A pilot coil and its circuit board have to be closed to IP65 at -5 to 50 °C, in a body that joins the pilot's housing and takes an EN 175301-803 form C plug; 100,000 are needed a year. From the armature's axis and the housing's seam, the PA6-GF30 housing has an 11 mm spigot 5 mm long, merged with a 4.6 mm round one centred 5 mm below the axis that holds the 1.2 mm vent duct, itself 5.9 mm below the axis, the 12.9 mm square coil lies 6.6 to 23.9 mm back, its yoke ends at 25.4 mm, and the board's cover is 12.1 mm up; the blades stand 17.2 mm back at ±4 mm, with a 3.5 mm round M2.5 nut between them up to 17.8 mm. Vent air leaves the 5.8 mm core 25.3 mm back and must return under the guide tube, the valve's cap is 10 mm below as far as 3.7 mm back, cap and body 9 mm below beyond that, and its mounting screws, 46.7 mm back, must stay reachable.

Wire, board and blades are best sealed without a joint, so the jacket is injection moulded straight over the wound coil. PA6-GF30 V0 is slow to burn next to live parts and can be welded to the PA6-GF30 housing.

It is 15 mm wide at the seam and drafted from there, which leaves 0.8 to 1 mm over the coil's cheeks. It ends 26.9 mm behind the seam, which leaves 1.5 mm behind the yoke and 19.8 mm to the mounting screws' axes.

An 11.1 mm socket, merged with a 4.7 mm one below for the vent duct, takes the housing's spigot with 0.05 mm to spare all round. A plain spigot leaves no plastic to melt, so its weld can't be relied on for IP65. The housing's designer is therefore asked for a shear bead on the spigot, 0.3 mm proud all round its outline, along the 2 mm next to the seam, with a lead-in. The bead overlaps the socket by 0.25 mm and melts into it along 1.4 mm. A recess round the socket's mouth, 0.5 mm deep and reaching 0.9 mm out from the spigot, takes the melt, which would otherwise squeeze out at the seam. The 5.9 mm bore runs 0.6 mm past the core, so the vent air can turn there into a channel under the tube.

On top, a plinth at 14.8 mm gives the plug's gasket a flat face. The plastic closes round the blades above the board's cover, and a 5.2 mm boss leaves 0.85 mm round the nut.

A short foot at the seam reaches down to the cap. Behind it the underside rises to 8.2 mm and clears the body by 0.8 mm.

The part in CadQuery (millimetres):

```python
"""Coil jacket."""

from math import radians, tan
import cadquery as cq

DRAFT = 0.5
EDGE_R = 0.3
DECK = 37
PILOT_Z = 47
PILOT_W = 15
TOP = 9.5
SOLE = DECK - PILOT_Z
DUCT_D = 1.6
EXHAUST_Z = -5.9
EXHAUST_D = 1.2
COLLAR_D, COLLAR_L, KEEL_D, KEEL_Z, WELD_GAP = 11, 5.1, 4.6, -5, 0.1
SLIP, MELT_W, MELT_L = 0.05, 0.9, 0.5  # the spigot's play, and a recess for what melts off its shear bead
CORE_END = -25.3
SETTING = 0.3
EYE_D = 5.9
BOBBIN_L = 17.3
BOBBIN_D = 7.6
CHEEK = 12.9
CHEEK_T = 0.8
WINDING_D = 12.8
POST_CHEEK_T, POST_D, POST_L, POST_Y, POST_Z = 1.5, 0.6, 6, 4.4, 4.3  # the thick cheek carries two solder posts
WINDING_FROM, WINDING_TO, POST_X = POST_CHEEK_T - BOBBIN_L / 2, BOBBIN_L / 2 - CHEEK_T, (POST_CHEEK_T - BOBBIN_L) / 2
YOKE_T, YOKE_R, YOKE_W, YOKE_Z, POLE_W, POLE_TOP, KEY_D, KEY_Z = 1.5, 0.75, 6, 7.2, 11.6, 4.5, 1.4, -2.6
COIL_X = -COLLAR_L - YOKE_T - BOBBIN_L / 2
COIL_L, BELLY, FOOT_L, PLINTH_FROM, PLINTH_TO, PLINTH = 26.9, -8.2, 3.5, -9.5, -25.2, 14.8
PLUG_X, BLADE_Y, BLADE_W, BLADE_T, BLADE_TOP = -17.2, 4, 2.2, 0.6, 23.2
BOSS_D, BOSS_H = 5.2, 2  # wide enough to fill round the nut
NUT_D, NUT_L, NUT_TOP = 3.5, 5.7, PLINTH + 3
BOARD_L = 14
BOARD_W = 12.6
BOARD_T = 0.8
BOARD_X = -0.6
TANG_W = 1
TANG_L = 1.6
NECK_W = 1.4
NECK_H = 1
BOARD_Z = YOKE_Z + YOKE_T
BOARD_TOP, CARRIER_TOP = BOARD_Z + BOARD_T, NUT_TOP - NUT_L


def along_x(d, x0, x1, y=0, z=0):
    return cq.Workplane("YZ", origin=(x0, y, z)).circle(d / 2).extrude(x1 - x0)


def along_z(d, z0, z1, x=0, y=0):
    return cq.Workplane("XY", origin=(x, y, z0)).circle(d / 2).extrude(z1 - z0)


def cored(d, start, way, length):
    """A moulded round, d across at its start and drafted from there."""
    cone = cq.Solid.makeCone(d / 2, d / 2 - length * tan(radians(DRAFT)), length, cq.Vector(*start), cq.Vector(*way))
    return cq.Workplane(obj=cone)


def brick(x0, x1, width, z0, z1):
    return cq.Workplane("XY", origin=((x0 + x1) / 2, 0, (z0 + z1) / 2)).box(x1 - x0, width, z1 - z0)


def rounded(corners):
    """An outline from corners given as x, y and radius."""
    points = [corner[:2] for corner in corners]
    outline = cq.Sketch().polygon(points + points[:1])
    for x, y, radius in corners:
        if radius:
            outline = outline.reset().vertices(cq.selectors.NearestToPointSelector((x, y, 0))).fillet(radius)
    return outline.reset()


def pilot_block(outline, length):
    """A side outline, 15 wide at the seam and drafted away from it."""
    near = PILOT_W / 2
    far = near - length * tan(radians(DRAFT))
    drafted = (
        cq.Workplane("XY")
        .polyline([(0, -near), (0, near), (-length, far), (-length, -far)])
        .close()
        .extrude(2 * PLINTH, both=True)
    )
    return (
        cq.Workplane("XZ")
        .polyline(outline)
        .close()
        .extrude(PILOT_W, both=True)
        .intersect(drafted)
        .edges()
        .fillet(EDGE_R)
    )


def collar(length, grow):
    """The housing's spigot in the coil, grown all round; its weld rings both the guide tube and the exhaust duct"""
    spigot = cored(COLLAR_D + 2 * grow, (0, 0, 0), (-1, 0, 0), length)
    return spigot.union(cored(KEEL_D + 2 * grow, (0, 0, KEEL_Z), (-1, 0, 0), length))


def make_bobbin():
    end = BOBBIN_L / 2
    bobbin = along_x(BOBBIN_D, -end, end)
    for x, thickness in ((-end, POST_CHEEK_T), (WINDING_TO, CHEEK_T)):
        cheek = cq.Workplane("YZ", origin=(x, 0, 0)).rect(CHEEK, CHEEK).extrude(thickness).edges("|X").fillet(1)
        bobbin = bobbin.union(cheek)
    return bobbin


def make_winding():
    wrap = CHEEK / 2 + 0.9
    winding = along_x(WINDING_D, WINDING_FROM, WINDING_TO)
    for y in (-POST_Y, POST_Y):  # each end is led over the cheek and wrapped round a post
        winding = (
            winding
            .union(along_z(POST_D, POST_Z - 0.5, wrap + 0.4, WINDING_FROM + 1, y))
            .union(along_x(0.4, POST_X, WINDING_FROM + 1, y, wrap))
            .union(along_z(2 * POST_D, CHEEK / 2, wrap + 0.4, POST_X, y))
        )
    return winding


def pole_outline():
    """One side of a yoke's leg, from its tip to the web, about the eye."""
    return [(POLE_W / 2, -POLE_W / 2, 2), (POLE_W / 2, POLE_TOP, 1.5), (YOKE_W / 2, POLE_TOP, YOKE_R)]


def make_yoke():
    side = pole_outline() + [(YOKE_W / 2, YOKE_Z + YOKE_T, 0)]
    outline = rounded(side + [(-y, z, radius) for y, z, radius in reversed(side)])
    window = cq.Workplane("XY").box(BOBBIN_L, 4 * POLE_W, 2 * YOKE_Z).edges("|Y").fillet(YOKE_R)
    strap = (
        cq.Workplane("XY")
        .box(BOBBIN_L + 2 * YOKE_T, 2 * POLE_W, 2 * (YOKE_Z + YOKE_T))
        .edges("|Y")
        .fillet(YOKE_R + YOKE_T)
        .cut(window)
    )
    return (
        cq.Workplane("YZ")
        .placeSketch(outline)
        .extrude(BOBBIN_L, both=True)
        .cut(brick(-2 * BOBBIN_L, 2 * BOBBIN_L, DUCT_D, -POLE_W, 0))
        .intersect(strap)
    )


def blade_outline():
    """The plug's blade: its tang stands in the board and its shoulders on it, and its neck keys it in the jacket."""
    tang, neck, edge = TANG_W / 2, NECK_W / 2, BLADE_W / 2
    side = [(tang, BOARD_TOP - TANG_L, 0.3), (tang, BOARD_TOP, 0.1), (edge, BOARD_TOP, 0.2),
            (edge, CARRIER_TOP, 0.1), (neck, CARRIER_TOP, 0.25), (neck, CARRIER_TOP + NECK_H, 0.25), (edge, CARRIER_TOP + NECK_H, 0.1),
            (edge, BLADE_TOP, 0.7)]
    return side + [(-x, z, radius) for x, z, radius in reversed(side)]


def make_terminal():
    return cq.Workplane("XZ").placeSketch(rounded(blade_outline())).extrude(BLADE_T / 2, both=True)


def board_block(z0, z1, taper=0):
    outline = cq.Sketch().rect(BOARD_L, BOARD_W).vertices().fillet(1.3).reset()
    return cq.Workplane("XY", origin=(BOARD_X, 0, z0)).placeSketch(outline).extrude(z1 - z0, taper=taper)


def wound_coil():
    """What the jacket is moulded over."""
    coil = make_bobbin().union(make_winding()).union(make_yoke())
    for y in (-POST_Y, POST_Y):
        coil = coil.union(along_z(POST_D, POST_Z, POST_Z + POST_L, POST_X, y))
    plug = board_block(BOARD_Z, BOARD_TOP).union(board_block(BOARD_TOP, CARRIER_TOP, taper=DRAFT))
    for y in (-BLADE_Y, BLADE_Y):
        plug = plug.union(make_terminal().translate((0, y, 0)))
    return (
        coil.translate((COIL_X, 0, 0))
        .union(plug.translate((PLUG_X, 0, 0)))
        .union(along_z(NUT_D, CARRIER_TOP, NUT_TOP, PLUG_X))
    )


def jacket_shape():
    outline = [(-WELD_GAP, SOLE), (-WELD_GAP, TOP), (PLINTH_FROM, TOP), (PLINTH_FROM, PLINTH), (PLINTH_TO, PLINTH),
               (PLINTH_TO, PLINTH - 1), (-COIL_L, TOP), (-COIL_L, BELLY), (-FOOT_L, BELLY), (-FOOT_L, SOLE)]
    return (
        pilot_block(outline, COIL_L)
        .union(along_z(BOSS_D, PLINTH, PLINTH + BOSS_H, PLUG_X))
        # socket, melt recess, bore and exhaust channel
        .cut(collar(COLLAR_L, SLIP))
        .cut(collar(WELD_GAP + MELT_L, MELT_W))
        .cut(along_x(EYE_D, CORE_END - 2 * SETTING, 0))
        .cut(along_x(KEY_D, CORE_END - 2 * SETTING, 0, z=KEY_Z))
        .cut(brick(-COLLAR_L - YOKE_T, 0, DUCT_D, EXHAUST_Z - EXHAUST_D / 2, 0))
    )


result = jacket_shape().cut(wound_coil())
```
